- A removable pivot pin used in two places on a reel carrier: at a gripping jaw, and at both ends of a small cylinder.
- At the jaw: a 20 mm thick plate turns between two 8 mm links, all with 12 mm holes.
- At the cylinder: a 20 mm wide eye with a 12 mm bore, between two 8 mm lugs with 12.3 mm holes.
- In both, the outer faces are 38 mm apart. At least 14 mm is free beyond each, and at least 60 mm on the head's side, where the pin is drawn out.
- Load at most 3 kN across the pin, with slow swings of up to about 50°.
- Greased, but exposed to grit and rain.
- It must come out with hand tools, from one side.
- Four a machine, 160 a year.

Strength is easily found. Half the load, 1.5 kN, acts on a lever of about 10 mm between the middle of a link and the loaded half of the jaw. That bends a 12 mm pin to 90 MPa. Wear from grit decides the material: C45, turned from bar, induction hardened and ground to 11.95 mm, so that it slides into a reamed 12 mm hole by hand.

A 20 mm head, 3 mm thick, stops it on one side and a standard circlip on the other. The groove begins 38.8 mm under the head, which leaves 0.8 mm of end play over the 38 mm stack. Another 3 mm of shank beyond the groove backs the clip, for 42.9 mm in all. Neither end stands out more than 5 mm. A 1 mm chamfer leads the pin through three holes in a row.

One length serves both places.

The model, in CadQuery:

```python
"""Short jaw pin."""

import cadquery as cq

CIRCLIP = {12: (11.5, 1, 1.8), 16: (15.2, 1, 2.2), 25: (23.9, 1.2, 3), 30: (28.6, 1.5, 3.5), 35: (33, 1.5, 3.9)}  # DIN 471: groove, thickness, width
GROOVE_PLAY = 0.1
GROOVE_EDGE = 3
LEAD_IN = 0.5
PIN_FIT = 0.05
END_PLAY = 0.8
JAW_PIN = 12
CLAW_LINK_T = 8
REAR_LINK_IN = 11


def groove(size):
    """The room for a DIN 471 circlip, from z = 0 up."""
    return (
        cq.Workplane("XY")
        .circle((size + 2) / 2)
        .circle(CIRCLIP[size][0] / 2)
        .extrude(CIRCLIP[size][1] + GROOVE_PLAY)
    )


PIN_HEAD = {12: (20, 3), 16: (24, 4), 25: (36, 5), 35: (46, 5)}
PIN_GRIP = {"Short jaw pin": (JAW_PIN, 2 * (REAR_LINK_IN + CLAW_LINK_T))}


def headed_pin(size, grip):
    """The head stands on z = 0; a circlip closes the grip."""
    head, height = PIN_HEAD[size]
    length = grip + END_PLAY + CIRCLIP[size][1] + GROOVE_PLAY + GROOVE_EDGE
    shank = cq.Workplane("XY").circle((size - PIN_FIT) / 2).extrude(-length)
    return (
        cq.Workplane("XY")
        .circle(head / 2)
        .extrude(height)
        .union(shank)
        .faces(">Z or <Z")
        .edges()
        .chamfer(2 * LEAD_IN)
        .cut(groove(size).translate((0, 0, GROOVE_EDGE - length)))
    )


def make_short_jaw_pin():
    return headed_pin(*PIN_GRIP["Short jaw pin"])


result = make_short_jaw_pin()
```
